- Joins a pipette's tip-ejector arm to its pushrod. It stays on the arm, snaps on from below and comes off with a finger pinch, without tools.
- Datum: the upper shoulder of the pushrod's head, on the rod's axis. The head is 3 mm across, 2 mm high and bevelled below. Above it a 1.9 mm neck runs 1.5 mm, then widens to 3 mm over 10 mm.
- A collar on the rod, 4.5 mm across, pushes down at 22.5 mm, with up to 32 N.
- The arm is a channel of 3.15 mm inner radius. Its inner back lies 1.9 mm behind the rod's axis, and its top is at 22.5 mm.
- The handle's bottom face is at 2.5 mm; fingers reach only below it.
- Steamed at 121 °C with the arm.
- 30,000 a year.

One strip of stainless spring steel, 0.4 mm thick, can guide, latch and release. It is blanked and bent on a multi-slide, with inner radii of 1.6 mm, four thicknesses, so that hard strip doesn't crack.

- At the top an eye, 3.5 mm long, wraps the rod with 0.36 mm of play fore and aft and 0.7 mm sideways. It ends level with the arm, right under the collar. When a tip resists, the arm tilts back by the play and slips from under the collar's edge, so the push goes down into the clip, and through the weld into the arm. On the 8.7 mm spine, a seam 0.3 mm wide then sees only 12 MPa.
- The narrow spine lies flat against the channel's back, where it can be welded.
- Two leaves hang from a saddle and lean in about 8° when free, and about 4° on the neck. There they end 0.4 mm above the head's shoulder, so they always drop in behind it. The bevelled head spreads them when the arm is pushed on. Bent to only 4°, they would just touch the neck, with no preload. Their free ends therefore stand 0.8 mm further in, which at some 2.3 N/mm presses each leaf on the neck with 1.8 N.
- Each leaf's end crosses in front of the rod to a tab on the other side, one above the other. Squeezing the tabs therefore opens the leaves. The tabs reach below the handle, where fingers find them.

The pinch is estimated at 3 N and needs a test.

CAD program (CadQuery, mm):

```python
"""Arm clip. Its eye slides up the pushrod, and two preloaded leaves drop behind the head. Their tabs cross over, so a pinch of about 3 N spreads the leaves.

z = 0 is the handle's bottom face, 2.5 mm above the brief's datum; x runs forward from the rod's axis. Drawn free, as it is bent; on the rod, the neck holds the leaves apart."""

import math
import cadquery as cq

WALL = 2
DECK_Z = 22.5
PUSHROD_D = 3
LATCH_Z = -2.5
LATCH_NECK = 1.9
LATCH_PLAY = 0.4
ECLIP_T = 0.5
CLIP_T, CLIP_BEND = 0.4, 1.6
ARM_TOP = DECK_Z - WALL - ECLIP_T
SPINE_W, EYE_L, EYE_WRAP, EYE_TAIL, SADDLE_TOP, SADDLE_Z, LEAF_W = 0.5, 3.5, 150, 0.5, 15.9, 11.3, 2.5
LEAF_Z = 10.5
LEAF_BACK = -0.9
LEAF_FRONT = 0.7
LEAF_PRESET = 0.8  # how much further in the leaves' ends stand when free than on the neck
CROSS_H, CROSS_GAP, CROSS_ANGLE, CROSS_L, CROSS_NARROW = 2.4, 0.6, 80, 3.5, 2.3
TAB_Z, TAB_ANGLE, TAB_L = -3.7, 50, 0.6
CLIP_R = CLIP_BEND + CLIP_T / 2
LEAF_X, LEAF_Y, LEAF_END = CLIP_BEND - PUSHROD_D / 2, SPINE_W / 2 + CLIP_R, LATCH_Z + LATCH_PLAY
LEAF_ANGLE = math.degrees(math.asin((LEAF_Y - (CLIP_T + LATCH_NECK) / 2 + LEAF_PRESET) / (LEAF_Z - LEAF_END)))
CROSS_Z = (LEAF_END, LEAF_END + CROSS_H + CROSS_GAP)
BASE = (True, True, False)


def polar(r, degrees):
    return r * math.cos(math.radians(degrees)), r * math.sin(math.radians(degrees))


def shift(point, r, degrees):
    dx, dy = polar(r, degrees)
    return point[0] + dx, point[1] + dy


def strip_section(z, start, heading, *runs):
    """The clip's strip seen along z: each run is a straight length, then a bend of so many degrees to the left."""
    # The centre line: each edge is a list of (point, heading), with a middle one for a bend
    edges = []
    for length, turn in runs:
        end = shift(start, length, heading)
        edges.append([(start, heading), (end, heading)])
        if turn:
            r = math.copysign(CLIP_R, turn)
            centre = shift(end, r, heading + 90)
            edges.append([(shift(centre, r, h - 90), h) for h in (heading, heading + turn / 2, heading + turn)])
        start, heading = edges[-1][-1][0], heading + turn

    def side(stations, offset):
        return [shift(point, offset, h + 90) for point, h in stations]

    def draw(section, points):
        return section.threePointArc(*points) if len(points) == 2 else section.lineTo(*points[0])

    # Out along the left side, and back along the right
    section = cq.Workplane("XY", origin=(0, 0, z)).moveTo(*side(edges[0][:1], CLIP_T / 2)[0])
    for edge in edges:
        section = draw(section, side(edge[1:], CLIP_T / 2))
    section = section.lineTo(*side(edges[-1][-1:], -CLIP_T / 2)[0])
    for edge in reversed(edges):
        section = draw(section, side(edge[-2::-1], -CLIP_T / 2))
    return section.close()


def leaf_outline():
    """(x, z) down the leaf's front edge to its end, and up its back edge."""
    waist = CROSS_Z[1] + CROSS_H
    return [(LEAF_X + LEAF_W, LEAF_Z - 0.5), (LEAF_FRONT, waist), (LEAF_FRONT, LEAF_END), (LEAF_BACK, LEAF_END), (LEAF_BACK, waist), (LEAF_X, LEAF_Z - 0.5)]


def clip_half(cross_z):
    """Eye, saddle and leaf on the +y side; the leaf's arm crosses in front of the pushrod at cross_z, and ends in the tab on the -y side."""
    spine = (LEAF_X - CLIP_R, 0)
    bent = shift((LEAF_FRONT, LEAF_Y - CLIP_R), CLIP_R, 90 - CROSS_ANGLE)
    tab = strip_section(
        TAB_Z, shift(bent, CROSS_NARROW, -CROSS_ANGLE), -CROSS_ANGLE, (CROSS_L - CROSS_NARROW, TAB_ANGLE), (TAB_L, 0)
    ).extrude(cross_z - TAB_Z)
    bow = strip_section(
        cross_z, (LEAF_BACK, LEAF_Y), 0, (LEAF_FRONT - LEAF_BACK, -CROSS_ANGLE), (CROSS_L, TAB_ANGLE), (TAB_L, 0)
    ).extrude(CROSS_H)
    leaf = (
        cq.Workplane("XZ", origin=(0, LEAF_Y, 0))
        .polyline([(LEAF_X, LEAF_Z + 0.05), (LEAF_X + LEAF_W, LEAF_Z + 0.05), *leaf_outline()])
        .close()
        .extrude(CLIP_T / 2, both=True)
        .union(bow)
        .union(tab)
        .rotate((0, LEAF_Y, LEAF_Z), (1, LEAF_Y, LEAF_Z), -LEAF_ANGLE)
    )
    eye = strip_section(ARM_TOP - EYE_L, spine, 90, (SPINE_W / 2, -EYE_WRAP), (EYE_TAIL, 0)).extrude(EYE_L)
    saddle = strip_section(SADDLE_Z, spine, 90, (SPINE_W / 2, -90), (LEAF_W, 0)).extrude(SADDLE_TOP - SADDLE_Z)
    back = cq.Workplane("XY", origin=(spine[0], SPINE_W / 4, SADDLE_Z)).box(
        CLIP_T, SPINE_W / 2, ARM_TOP - SADDLE_Z, centered=BASE
    )
    root = cq.Workplane("XY", origin=(LEAF_X + LEAF_W / 2, LEAF_Y, LEAF_Z)).box(
        LEAF_W, CLIP_T, SADDLE_Z - LEAF_Z, centered=BASE
    )
    return eye.union(back).union(saddle).union(root).union(leaf)


result = clip_half(CROSS_Z[0]).union(clip_half(CROSS_Z[1]).mirror("XZ"))
```
